- Closes a robot's elbow gear room and carries its two motors. Datum: elbow axis and joint face; y points down with the forearm level.
- Elbow casting: 12 M10 on a 494 mm circle, the first at 15°, and two 10 mm dowels at 0° and 180°. Its machined seat is 528 mm across and has a groove for a 3 mm O-ring of 465 mm bore, inside the screws.
- Motors at x = ±120: pilot 114.3 mm, four M12 x 30 screws on 200 mm circles through an 18 mm flange, 3 mm O-rings. Stall torque is 53 N m each.
- Gear housing below: 12 M6 at (±176, ±54), (±110, ±94) and (±42, ±136).
- The housing's grease needs an inlet and a higher outlet, 125 mm from the axis.
- Cable supports on top: M8 at (130, 165 ± 31) and (-80, 165 ± 29). Outlet bracket: M6 at (±22, 208).
- Grease must not leak through any screw hole. 150 a year.

Everything here is a pattern of holes in a flat disc, so I flame-cut the disc from S235 plate, 524 mm across, and machine only its holes and both faces. The faces carry the seals and keep the gears parallel: rolled plate is too rough and uneven for that, so I start from 30 mm, which is too thick for most lasers, and mill it to 25. A casting would need the same machining and a pattern as well.

The thickness comes from the motor screws. They reach 12 mm into the plate; with the tap's run-out and the drill's point the holes go 22 mm deep. At 25 mm, about 3 mm of steel stays under them and they cannot leak. The M10 holes go right through, but they lie outside the casting's O-ring.

Both motor pilots, with O-ring glands at their mouths, and the dowel holes are machined from one zero, because they set the gears' centre distance. One dowel has a round hole. The other has a slot 2 mm longer than wide that points at the first, so scatter in their distance does no harm.

The inlet lies at y = 125 and the outlet at y = -125, so new grease drives air and old grease upward and out.

CAD program (CadQuery, mm):

```python
"""Elbow motor plate."""

from math import ceil, cos, radians, sin, tan
import cadquery as cq

LEAD_IN = 0.8
EDGE_BREAK = 0.3  # on cut edges that a hand meets
PITCH = {6: 1, 8: 1.25, 12: 1.75}
TAP_DRILL = {6: 5, 8: 6.8, 12: 10.2, 14: 12.5}
CLEARANCE = {10: 11}
GLAND_WIDTH = 4
GLAND_DEPTH = 2.3
PLUG_D = 14
PLUG_LENGTH = 12
MODULE = 3
PINION_TEETH = 24
INPUT_TEETH = 56
MOTOR_FLANGE = 18
MOTOR_PILOT = 114.3
GEAR_PORT_R = 125
ARM_BUNDLE = 40
MOTOR_BUNDLE = 36
SHEET = 4
MOTOR_PLATE_THICK = 25
DOWEL_D = 10
DOWEL_FLOAT = 2  # along a dowel's slot
J3_PLATE_D = 524
J3_BOLT_CIRCLE = 494


def ring(d, count, first=0):
    angles = [radians(first + 360 * k / count) for k in range(count)]
    return [(d / 2 * cos(a), d / 2 * sin(a)) for a in angles]


def grid(xs, ys):
    return [(x, y) for x in xs for y in ys]


def clamp_points(x, y, bundle):
    """A cable clamp's bolts, with the bundle along x."""
    return grid((x,), (y - bundle / 2 - 11, y + bundle / 2 + 11))


def tapped(plane, points, size, reach):
    """Blind threads for bolts that reach so far below the plane, with their pilot holes."""
    depth = ceil(reach + 2 * PITCH[size])
    end = depth + ceil(2 * PITCH[size])
    r, drill_r = size / 2, TAP_DRILL[size] / 2
    tool = (
        cq.Workplane("XZ")
        .polyline([(0, 0), (r, 0), (r, -depth), (drill_r, -depth), (drill_r, -end), (0, -end - drill_r * tan(radians(20)))])
        .close()
        .revolve(360, (0, 0), (0, 1))
        .val()
    )
    return cq.Workplane(plane).pushPoints(points).eachpoint(lambda loc: tool.moved(loc), True)


top = cq.Plane((0, 0, MOTOR_PLATE_THICK), (1, 0, 0), (0, 0, 1))
bottom = cq.Plane((0, 0, 0), (1, 0, 0), (0, 0, -1))
motor_r = MODULE * (INPUT_TEETH + PINION_TEETH) / 2
motor_seats = [(motor_r, 0), (-motor_r, 0)]
motor_bolts = [(x + px, y + py) for x, y in motor_seats for px, py in ring(200, 4, 45)]
gear_housing_bolts = [p for x, y in ((176, 54), (110, 94), (42, 136)) for p in grid((-x, x), (-y, y))]

plate = (
    cq.Workplane("XY")
    .circle(J3_PLATE_D / 2)
    .extrude(MOTOR_PLATE_THICK)
    .faces(">Z")
    .edges()
    .chamfer(EDGE_BREAK)
)

# Pilot bores, each with a gland for an O-ring at its mouth
plate = (
    plate.faces(">Z")
    .workplane(origin=(0, 0, 0))
    .pushPoints(motor_seats)
    .cboreHole(MOTOR_PILOT, MOTOR_PILOT + 2 * GLAND_WIDTH, GLAND_DEPTH)
    .edges("%CIRCLE")
    .filter(lambda e: abs(e.radius() - MOTOR_PILOT / 2) < 0.01 and e.Center().z > 1)
    .chamfer(LEAD_IN)
)

plate = (
    plate.faces(">Z")
    .workplane(origin=(0, 0, 0))
    # A reamed hole for the first of two dowels, and a slot for the second
    .pushPoints([(J3_BOLT_CIRCLE / 2, 0)])
    .hole(DOWEL_D)
    .pushPoints([(-J3_BOLT_CIRCLE / 2, 0)])
    .slot2D(DOWEL_D + DOWEL_FLOAT, DOWEL_D)
    .cutThruAll()
    # Grease nipple
    .pushPoints([(0, GEAR_PORT_R)])
    .cboreHole(TAP_DRILL[6], 6, 8)
    # The outlet, which is open while new grease drives the old out
    .pushPoints([(0, -GEAR_PORT_R)])
    .cboreHole(TAP_DRILL[PLUG_D], PLUG_D, PLUG_LENGTH + 3)
    # Elbow motor plate bolts
    .pushPoints(ring(J3_BOLT_CIRCLE, 12, 15))
    .hole(CLEARANCE[10])
)

result = (
    plate.cut(tapped(top, motor_bolts, 12, 30 - MOTOR_FLANGE))
    .cut(tapped(top, clamp_points(130, 165, ARM_BUNDLE), 8, 70 - (ARM_BUNDLE + 16)))  # forearm clamp
    .cut(tapped(top, clamp_points(-80, 165, MOTOR_BUNDLE), 8, 65 - (MOTOR_BUNDLE + 16)))  # wrist clamp
    .cut(tapped(top, grid((-22, 22), (240 - 32,)), 6, 12 - SHEET))  # outlet bracket
    .cut(tapped(bottom, gear_housing_bolts, 6, 30 - 18))
)
```
